At the free end of an engraver's arm, a small block carries the belt's idler and is drawn outward to tighten the belt. Datum: centre of the arm's end face; x outward, z up.
- The belt is 6 mm wide and centred at z = 0. Round the idler its back stands 6.75 mm from the axle.
- The idler is two flanged bearings with shims, from z = −5.2 to 4.4, on an upright M4 × 14 screw at x = 7.5. It is put in already stacked on its screw.
- A knob with an M4 thread pulls along z = 0. Its tip stays at x = 18.
- The housing is 17.8 mm wide inside at x = 0 and 17.3 at x = 27. It is ±10 high at x = 0 and ±9.8 at x = 20.7, then tapers to ±5.7 at x = 27. Two ribs, one on either side of the screw's head, hang down to z = 7.25 at the mouth and 7.04 at x = 25.
- Take-up: at least 2.5 mm.
- Both belt runs together pull up to 50 N.
- 1,500 pieces a year.

Seen from the side the block is an L: a leg under the idler and a web behind it. That outline is constant across the width, so I extrude it in 6063-T6, saw it 16.8 mm wide, and drill and tap it in a jig. The sawn width leaves at least 0.5 mm of play in the housing.

There is no upper leg, so the idler drops in from above, stacked on its screw. The leg is 4.4 mm thick and tapped M4. The belt pulls 7.4 mm above its middle: 50 × 7.4 = 370 N·mm, which gives 9 MPa across the section beside the thread.

The web starts at x = 15, 0.75 mm behind the belt, and is 9 mm thick. It can move out by 2.8 mm with the knob's tip still in its thread. Its back is bevelled above and below to follow the tapering housing. The knob's thread lies at belt height, so the pull does not tilt the block.

The model, in build123d:

```python
"""Idler fork. The origin is the brief's datum, but here y points up and z runs across the arm."""

from build123d import *

GRID = 20
ARM_ROOT = -12.5
ARM_L = 310
ARM_TIP = ARM_ROOT + ARM_L
X_IDLER_X = 305
FORK_X, FORK_WEB, FORK_W = (1.5, 24), 9, 16.8  # after 2.8 of take-up its back is 0.2 short of the housing's end wall at x = 27, with the knob's tip still inside the web
FORK_TOP, FORK_SEAT, FORK_LOW, FORK_BACK = 6.8, -5.2, -9.6, 5  # from the belt's middle: the web's top, the leg's two faces, half the back


def outline(corners):
    """A flat shape through corners (x, y) or (x, y, radius)."""
    with BuildSketch() as shape:
        Polygon(*[c[:2] for c in corners], align=None)
        for x, y, radius in (c for c in corners if len(c) == 3):
            fillet(shape.vertices().sort_by_distance((x, y, 0))[0], radius)
    return shape.sketch


def idler_fork_section():  # open above, so that the idler goes in stacked on its screw
    tip, back = FORK_X
    web = back - FORK_WEB
    return outline([(web, FORK_TOP, 0.5), (back - 2.5, FORK_TOP), (back, FORK_BACK), (back, -FORK_BACK), (back - 6.5, FORK_LOW), (tip, FORK_LOW, 0.5), (tip, FORK_SEAT, 0.5), (web, FORK_SEAT, 0.5)])


with BuildPart() as fork:
    extrude(idler_fork_section(), amount=FORK_W / 2, both=True)
    with Locations(Plane((X_IDLER_X - ARM_TIP, 0, 0), z_dir=(0, 1, 0))):
        Hole(4 / 2, GRID)  # M4 for the idler
    with Locations(Plane((FORK_X[1], 0, 0), z_dir=(1, 0, 0))):
        Hole(4 / 2, FORK_WEB + 0.5)  # M4 for the knob

result = fork.part
```
